- Job: floor of a racing quadcopter's hub. Four arms lie on it and are screwed down.
- Datum: hub centre, x to the nose.
- M3 screws from below at (±19.5, ±19.5) and (±15.25, ±15.25). Each outer one also holds a post above the arm.
- The arms, 10 to 12 mm wide, run along the hub's diagonals to the outer screws and from there out at 36° to the x axis.
- Two pairs of camera uprights, 1.6 mm thick, stand in the nose, one pair at a time. Their tabs run along x: 5.5 mm long, centred at (26.75, ±14.05), and 4.2 mm long, centred at (29, ±10.3).
- Load: 14 N of thrust per arm. In a hard landing one arm brings 5.1 N m to its outer screw, shared with the post.
- Lands on wet grass and must be light.
- 2,000 a year.

The plate has to spread the arms' bending over the hub at little mass. It is 2 mm FR4, drilled and routed in one set-up; glass laminate springs back after a knock and doesn't corrode. I estimate 145 MPa in it in the hard landing, against about 415 MPa, still to be tested.

Round ears of 5.3 mm radius leave 3.7 mm of laminate round each outer hole. Between them the sides draw in, since the arms' roots cover the middle. Four windows lighten nose and tail and leave a 5.6 mm spine down the centre.

The tab slots are 0.1 mm longer and wider than the tabs. A round cutter can't leave a square corner, so each slot has small reliefs there, which keep its ends and flanks flat. Four 2.5 mm holes near the middle stay empty.

The part in FreeCAD (millimetres):

```python
"""Bottom plate. Carries the arms' roots; its nose takes either pair of camera plates."""

import math
import FreeCAD as App
import Part
from FreeCAD import Vector

PLATE_T = 2  # this plate
THIN_T = 1.6  # camera uprights
INSIDE_R = 1.1  # smallest inside corner of a routed window
M3_HOLE = 3.2
TAB_PLAY = 0.1  # a slot is so much longer than its tab, and wider than the sheet as measured
DOG_BONE_R, DOG_BONE_ANGLE = 0.55, 20  # reliefs at a slot's corners, which leave its ends and flanks flat
STACK = 30.5 / 2  # flight controller standard: M3 on a 30.5 square
POST = 39 / 2  # clears a 36 board with round corners
SPARE_HOLE, SPARE_HOLE_D = (4.8, 9), 2.5  # left empty
ABOUT = "about"
CAMERA_TAB = 4.2
CAMERA_X, CAMERA_W = 30.2, 26.5  # camera standard: a 26 mm body, with room to slide it in
FOOT_BACK, FOOT_TAB = 6.2, 5.5  # the foot stands clear of the arm
CAMERA_Y = (CAMERA_W + THIN_T) / 2
FOOT_SLOT = (CAMERA_X - FOOT_BACK + FOOT_TAB / 2, CAMERA_Y)
MICRO_CAMERA_W = 19  # camera standard: a 19 mm body
MICRO_SLOT = (29, (MICRO_CAMERA_W + THIN_T) / 2)  # an inner pair of slots in the nose, for the narrower camera's uprights
BOTTOM_EAR_R = 5.3
BOTTOM_HALF = [
    (33.8, 0, 30), (35.8, 10.5, 10), (33.8, 16.6, 4), (27.5, 18.3, 2),
    (POST, POST, BOTTOM_EAR_R, ABOUT), (9.5, 17.3, 6), (0, 13, 5), (-9.5, 17.3, 6),
    (-POST, POST, BOTTOM_EAR_R, ABOUT), (-27.2, 17, 4), (-36.3, 6.3, 4),
]
BOTTOM_WINDOWS = [
    [(17.5, 2.8), (32.5, 2.8), (22.5, 11), (20.3, 11), (17.5, 7.5)],
    [(-16.5, 2.8), (-32.5, 2.8), (-24.5, 11), (-20.3, 11), (-16.5, 6.5)],
]


def turned(x, y, angle, about=(0, 0)):
    """The point x, y of a frame that lies at about and is turned by angle."""
    c, s = math.cos(math.radians(angle)), math.sin(math.radians(angle))
    return about[0] + c * x - s * y, about[1] + s * x + c * y


def other_side(half):
    """The corners that mirror these about the x axis, in the order that goes on round."""
    return [(x, -y, *rest) for x, y, *rest in reversed(half) if y]


def both_sides(half):
    return half + other_side(half)


def tangents_meet(before, centre, radius, after):
    """Where the edges from two corners meet if they touch a circle between them (anticlockwise)."""
    normals = []
    for corner, side in ((before, 1), (after, -1)):
        away = Vector(corner[0], corner[1], 0) - centre
        angle = side * math.degrees(math.acos(radius / away.Length))
        away.normalize()
        normals.append(App.Rotation(Vector(0, 0, 1), angle).multVec(away))
    return centre + (normals[0] + normals[1]) * (radius / (1 + normals[0].dot(normals[1])))


def prism(arcs):
    """A plate bounded by these arcs (start, middle, end) and the straight lines between them."""
    edges = []
    for k, (start, middle, end) in enumerate(arcs):
        edges.append(Part.Arc(start, middle, end).toShape())
        edges.append(Part.LineSegment(end, arcs[(k + 1) % len(arcs)][0]).toShape())
    return Part.Face(Part.Wire(edges)).extrude(Vector(0, 0, PLATE_T))


def outline(corners):
    """A plate through the corners, each rounded to its radius."""
    points = [
        tangents_meet(corners[k - 1], Vector(x, y, 0), r, corners[(k + 1) % len(corners)]) if about else Vector(x, y, 0)
        for k, (x, y, r, *about) in enumerate(corners)
    ]
    arcs = []
    for k, (point, corner) in enumerate(zip(points, corners)):
        radius = corner[2]
        back = (points[k - 1] - point).normalize()
        on = (points[(k + 1) % len(points)] - point).normalize()
        half_angle = back.getAngle(on) / 2
        length = radius / math.tan(half_angle)
        inward = (back + on).normalize()
        middle = point + inward * (radius / math.sin(half_angle) - radius)
        arcs.append((point + back * length, middle, point + on * length))
    return prism(arcs)


def tab_slot(tab):
    """The slot for a tab of that length, along x."""
    length, width = tab + TAB_PLAY, THIN_T + TAB_PLAY
    inset_x, inset_y = turned(DOG_BONE_R, 0, DOG_BONE_ANGLE)
    x, y = length / 2 - inset_x, width / 2 - inset_y
    # each relief is a half circle through the slot's corner
    reliefs = [
        ((x, y), -DOG_BONE_ANGLE),
        ((-x, y), DOG_BONE_ANGLE),
        ((-x, -y), 180 - DOG_BONE_ANGLE),
        ((x, -y), 180 + DOG_BONE_ANGLE),
    ]
    return prism([
        [Vector(*turned(DOG_BONE_R, 0, start + angle, centre), 0) for angle in (0, 90, 180)]
        for centre, start in reliefs
    ])


edge = outline(both_sides(BOTTOM_HALF))
windows = [outline([(x, side * y, INSIDE_R) for x, y in window]) for window in BOTTOM_WINDOWS for side in (1, -1)]
slot_pairs = [(*FOOT_SLOT, tab_slot(FOOT_TAB)), (*MICRO_SLOT, tab_slot(CAMERA_TAB))]
slots = [slot.translated(Vector(x, side * y, 0)) for x, y, slot in slot_pairs for side in (1, -1)]
holes = [
    Part.makeCylinder(d / 2, PLATE_T, Vector(side_x * x, side_y * y, 0))
    for (x, y), d in (((POST, POST), M3_HOLE), ((STACK, STACK), M3_HOLE), (SPARE_HOLE, SPARE_HOLE_D))
    for side_x in (1, -1)
    for side_y in (1, -1)
]
plate = edge.cut(windows + slots + holes)

result = plate
Part.show(result)
```
